- Closes the outer end of a hub on a robot's elbow shaft and keeps the hub's bearings in place.
- Datum: the hub's end face, z outward. The face is 121 mm across, with a Ø72 bore and six M4 threads, 12 deep, on Ø105, the first at 90°.
- The outer ring of the last ball bearing (35 × 72 × 17) ends at z = −4. It needs a little end play and must not be clamped.
- The shaft and its Ø52 locknut turn inside; the shaft ends at z = 6.
- A link may pass at z = 33.
- Side load about 150 N when the robot swings. Cardboard dust outside.
- 200 a year.

Two things set the depth: the bearing ring sits 4 mm below the hub's face, and the shaft stands 6 mm above it. A spigot 3.8 mm long reaches down to the ring and leaves 0.2 mm of play. It is 71.94 mm across, so it also centres the cap in the bore.

Inside, a recess 64 mm wide runs up to z = 8. It clears the shaft's end by 2 mm and the locknut by 6 mm all round, and it leaves the spigot a rim that touches only the outer ring.

The cap is 12 mm thick, which keeps 4 mm of metal over the recess, and 117 mm across, just inside the hub's edge. The six M4 heads are sunk 4.5 mm, so nothing stands out to catch a sleeve. For this load they are ample. It is round and small, so I turn it from 6061 bar and drill it.

The part in CadQuery (millimetres):

```python
"""Triangle cap."""

import math
import cadquery as cq


def polar(radius, angle, at=(0, 0)):
    return (at[0] + radius * math.cos(math.radians(angle)), at[1] + radius * math.sin(math.radians(angle)))


def ring(count, circle, start=0, at=(0, 0)):
    """Places spaced evenly on a pitch circle."""
    return [polar(circle / 2, start + 360 * k / count, at) for k in range(count)]


SLIP = 0.03  # off a spigot or shaft that is pushed in by hand
END_PLAY = 0.2  # between a cap and the outer rings under it
BREAK = 0.5  # lead-in on turned edges and bores, and the chamfer on cut edges that a hand meets
CLEAR = {3: 3.4, 4: 4.5, 5: 5.5, 6: 6.6, 8: 9, 10: 11, 12: 13.5}
SINK = {4: 8, 5: 10, 6: 11, 8: 14}  # counterbores for socket screws
TRIANGLE_BEARING = (35, 72, 17)
PIVOT_SPIGOT = 4
CAP_SINK = 4.5
TRIANGLE_LIP_D = 64
TRIANGLE_SCREWS = ring(6, 105, 90)
TRIANGLE_CAP_T = 12

start = END_PLAY - PIVOT_SPIGOT
spigot_r = TRIANGLE_BEARING[1] / 2 - SLIP
lip_r = TRIANGLE_LIP_D / 2
cap_r = 117 / 2
top = TRIANGLE_CAP_T

# half section (radius, z), with a lead-in on each edge that stands out
half_section = [
    (spigot_r - BREAK, start),
    (spigot_r, start + BREAK),
    (spigot_r, 0),
    (cap_r - BREAK, 0),
    (cap_r, BREAK),
    (cap_r, top - BREAK),
    (cap_r - BREAK, top),
    (0, top),
    (0, 8),
    (lip_r, 8),
    (lip_r, start + BREAK),
    (lip_r + BREAK, start),
]

cap = cq.Workplane("XZ").polyline(half_section).close().revolve(360, (0, 0), (0, 1))
cap = (
    cap.copyWorkplane(cq.Workplane("XY", origin=(0, 0, top)))
    .pushPoints(TRIANGLE_SCREWS)
    .cboreHole(CLEAR[4], SINK[4], CAP_SINK)
)

result = cap
```
